Background: a ball screw nut is shipped on a smooth aluminium bar. At the rear, a removable stop keeps the nut from sliding off; the fitter takes it away just before mounting.

Needed:
- Fit the bar's seat: floor 19.9 mm in diameter, 1.7 mm wide, 0.7 mm below the bar's 21.3 mm surface. The seat reaches 114° each side of the direction from which the stop goes on.
- Catch the nut's end, a plastic ring with a 26.2 mm opening and 30.4 mm outside.
- Hold against 60 N along the bar, from a 0.3 kg nut in a 20 g knock.
- Go on and come off sideways by hand, without tools, and survive refitting.
- Stay within 24 mm of the bar's axis, inside the nut's own outline.

Quantity: 4,000 a year.

A stop that snaps on sideways and comes off by hand suits a bent wire. I use 1.6 mm spring steel, which fits the 1.7 mm seat, and keep every bend in one plane.

The wire's free inside diameter is 19.7 mm, so it grips the 19.9 mm floor. It wraps to 114° each side, 24° past the widest point. The throat is 17.4 mm and must spring open by 2.5 mm to pass the floor. The stress is estimated at about 900 MPa, which rules out soft wire; force and refitting are to be tested. The legs flare outward, so a push opens them.

At the other side the wire forms a loop, 12.4 mm wide, to pull on. Loop and legs both reach past the nut's 26.2 mm opening and catch its ring. The loop ends 18.7 mm from the axis. The seat's edge meets the wire 0.1 mm below its middle, about 7°, so an axial knock does not cam it out.

The part in build123d (millimetres):

```python
"""Rear clip."""

from math import asin, cos, degrees, radians
from build123d import *

PITCH_D = 25
BALL_D = 3.5
ROOT_D = PITCH_D - BALL_D
MANDREL_D = ROOT_D - 0.2
SEAT_H = 0.7
WIRE_D, LOOP_R, LOOP_AT, KNEE_R, CLIP_GRIP = 1.6, 5.4, 12.5, 2.4, 0.1
WRAP_END, LEG_ANGLE, LEG_L = 114, 156, 7


def clip_half(diameter):
    """Half a clip, from the top of its loop: (straight, then bend, radius)."""
    wrap = (diameter + WIRE_D) / 2 - SEAT_H - CLIP_GRIP
    start = degrees(asin((LOOP_R + KNEE_R) / (wrap + KNEE_R)))
    return [(0, 90, LOOP_R), (LOOP_AT - (wrap + KNEE_R) * cos(radians(start)), start - 90, KNEE_R),
            (0, WRAP_END - start, wrap), (0, LEG_ANGLE - WRAP_END - 90, KNEE_R)]


diameter = MANDREL_D

with BuildPart() as clip:
    with BuildLine() as line:
        at, way = Vector(LOOP_AT + LOOP_R, 0), Vector(0, 1)
        for straight, bend, radius in clip_half(diameter):
            if straight:
                at = Line(at, at + way * straight) @ 1
            arc = JernArc(at, way, radius, bend)
            at, way = arc @ 1, arc % 1
        Line(at, at + way * LEG_L)
        mirror(about=Plane.XZ)
    with BuildSketch(line.wire() ^ 0):
        Circle(WIRE_D / 2)
    sweep(path=line.wire())

result = clip.part
```
